A small wooden drawer needs a bottom that holds 5 kg of clothes. The drawer's sides are 482.5 mm apart inside. They and the front have a groove 6.5 mm high and 5 deep, and from the bottom of the front's groove to the back of the drawer is 465 mm. The drawer's back is 16 mm thick and stands just above the level of the grooves, so the bottom can slide in from behind after the box is glued.

Nothing may hang below it, because it passes over stops on the rail. The bedroom is dry in winter and damp in summer, and the drawer must neither split nor loosen. We make 120 a year.

A solid board this deep would move about 7 mm between winter and summer, and would need room for it. Plywood hardly moves, so it can be glued into the front's groove and cut close: 491.5 × 464.5 mm, with 0.5 mm at each side and at the front.

The 6 mm sheet fits the 6.5 mm groove even when it comes a little thick. It is also strong enough: taken as a strip from side to side, 50 N gives 50 × 482 / 8 = 3,000 N mm on a section modulus of about 2,800 mm³, near 1 MPa. And it is stiff enough: with the face grain laid from side to side, for a modulus of about 6,000 MPa, it sags 5 × 50 × 482³ / (384 × 6,000 × 8,400), about 1.4 mm, and it runs 4 mm above the stops.

At the rear, two 3 × 20 screws go up into the drawer's back, 300 mm apart and 8 mm from the edge, which is the middle of the back's thickness. They are countersunk from below, so that nothing catches on the stops. The shop only has to saw the sheet and drill it.

The model, in FreeCAD:

```python
"""Short drawer bottom."""

import FreeCAD as App
import Part
from FreeCAD import Vector

WIDTH = 1070
SIDE_T = 20
RAIL_T = 22
OPENINGS = {"Lower": 212, "Middle": 188, "Upper": 164, "Short": 140}
PLY_T = 6
PANEL_PLAY = 0.5
FRONT_T = 20
SIDE_GAP = 0.75
DRAWER_L = 480
DRAWER_SIDE_T = 10
DRAWER_BACK_T = 16
GROOVE_DEPTH = 5
BOTTOM_SCREW_PITCH = 300
BOTTOM_SCREW = (3, 20, 3.5, 2)
INNER_W = WIDTH - 2 * SIDE_T
SHORT_W = (INNER_W - RAIL_T) / 2
FRONT_W = {kind: (SHORT_W if kind == "Short" else INNER_W) - 2 * SIDE_GAP for kind in OPENINGS}
DRAWER_BOTTOM_D = DRAWER_L - FRONT_T + GROOVE_DEPTH - PANEL_PLAY
DRAWER_BOTTOM_W = {kind: w - 2 * (DRAWER_SIDE_T - GROOVE_DEPTH + PANEL_PLAY) for kind, w in FRONT_W.items()}
BOTTOM_SCREWS = {kind: [k * BOTTOM_SCREW_PITCH for k in ((-0.5, 0.5) if kind == "Short" else (-1, 0, 1))] for kind in OPENINGS}


kind = "Short"

result = Part.makeBox(
    DRAWER_BOTTOM_W[kind], DRAWER_BOTTOM_D, PLY_T, Vector(-DRAWER_BOTTOM_W[kind] / 2, -DRAWER_BOTTOM_D, 0)
)
for x in BOTTOM_SCREWS[kind]:
    pos = Vector(x, -DRAWER_BACK_T / 2, 0)
    result = result.cut(Part.makeCylinder(BOTTOM_SCREW[2] / 2, PLY_T, pos))
    # 90 degree countersink from below
    result = result.cut(Part.makeCone(BOTTOM_SCREW[0], 0, BOTTOM_SCREW[0], pos))

Part.show(result)
```
